A fixed part with two jobs: gas must be dragged up its outside and then down its bore by two sleeves of one rotor, turning clockwise seen from above at 90,000 rpm.

Heights are from the seat it stands on, a flat flange inside a 78 mm bore. The outer sleeve is 56.6 mm inside, the inner one 47 mm outside; both end at 3. The rotor closes the space between them at 33. The stator of the previous pass, 60.7 mm inside, stands on this part with its foot at 2 and clamps it. Gas comes in under the outer sleeve's end and leaves under the inner one's.

With speed the sleeves grow by some hundredths of a millimetre. Pressures are a few millibar. Nothing may touch. Quantity 4,000 a year.

Both faces do the pumping, so the wall has to hold two sets of grooves. It runs from radius 23.8 to 28.05 mm; grooves 1.2 mm deep on each side leave 1.85 mm between them.

The gaps are 0.25 mm outside, where speed moves the sleeve away, and 0.3 mm in the bore, where it moves closer.

Each set has 18 starts on a 60 mm lead, 2.5 mm high. With a clockwise rotor, left-handed grooves outside send gas up and right-handed ones in the bore send it down. The top stops 1 mm under the rotor, so gas can cross over.

At the foot, a relief 3 mm high and 1.3 deep gathers gas from under the outer sleeve and gives the chasing tool its run-out. The bore grooves run right through. A 2 mm flange, 77.94 mm across, centres the part and is clamped by the stator above.

It is turned from 6061-T6 and the grooves are chased on the lathe.

The part in CadQuery (millimetres):

```python
"""Inner drag stator. Its seat is at z = -39, so the brief's heights are z + 39."""

import cadquery as cq

EDGE = 0.3
STACK_D = 78
PLAY = 0.06
SLEEVE_ID = 56.6
DRAG_LEAD, DRAG_STARTS, DRAG_W, DRAG_DEEP = 60, 18, 2.5, 1.2
INNER_SLEEVE_D = 47
CEILING_Z = -6
DRAG_Z = -37
DRAG_FLANGE = 2
DRAG_RELIEF = 3
INNER_LAND = SLEEVE_ID / 2 - 0.25
THIRD_LAND = INNER_SLEEVE_D / 2 + 0.3


def turned(profile):
    """A solid of revolution about Z through (radius, z) points."""
    return cq.Workplane("XZ").polyline(profile).close().revolve(360, (0, 0, 0), (0, 1, 0))


STACK_R = (STACK_D - PLAY) / 2
DRAG_PITCH = DRAG_LEAD / DRAG_STARTS
INNER_TOP = CEILING_Z - 1
GROOVE_Z = DRAG_Z + EDGE - 2 * DRAG_PITCH


def drag_grooves(r0, r1, lefthand):
    """Square helical grooves, which start below the stators."""
    helix = cq.Wire.makeHelix(DRAG_LEAD, -GROOVE_Z, r0, cq.Vector(0, 0, GROOVE_Z), lefthand=lefthand)
    groove = (
        cq.Workplane("XZ", origin=(r0, 0, GROOVE_Z))
        .rect(r1 - r0, DRAG_W, centered=False)
        .sweep(helix, isFrenet=True)
    )
    return cq.Workplane("XY").polarArray(0, 0, 360, DRAG_STARTS).eachpoint(groove.val())


RELIEF_DEEP = DRAG_DEEP + 0.1


def drag_core(bore, land, top, z):
    """A stator inside a sleeve, with its flange under z. Its grooves are left-handed: the gas comes up."""
    relief, root, end = z + DRAG_RELIEF, land - RELIEF_DEEP, z - DRAG_FLANGE
    grooves = drag_grooves(land - DRAG_DEEP, land + 0.5, True).translate((0, 0, z - DRAG_Z))
    flange = turned([(bore, relief), (root, relief), (root, z), (STACK_R, z), (STACK_R, end + 0.5), (STACK_R - 0.5, end), (bore, end)])
    return (
        turned([(bore, top), (land, top), (land, relief), (bore, relief)])
        .cut(grooves)
        .union(flange)
    )


# third pass, right-handed: the gas goes down
result = drag_core(THIRD_LAND, INNER_LAND, INNER_TOP, DRAG_Z).cut(
    drag_grooves(THIRD_LAND - 0.5, THIRD_LAND + DRAG_DEEP, False)
)
```
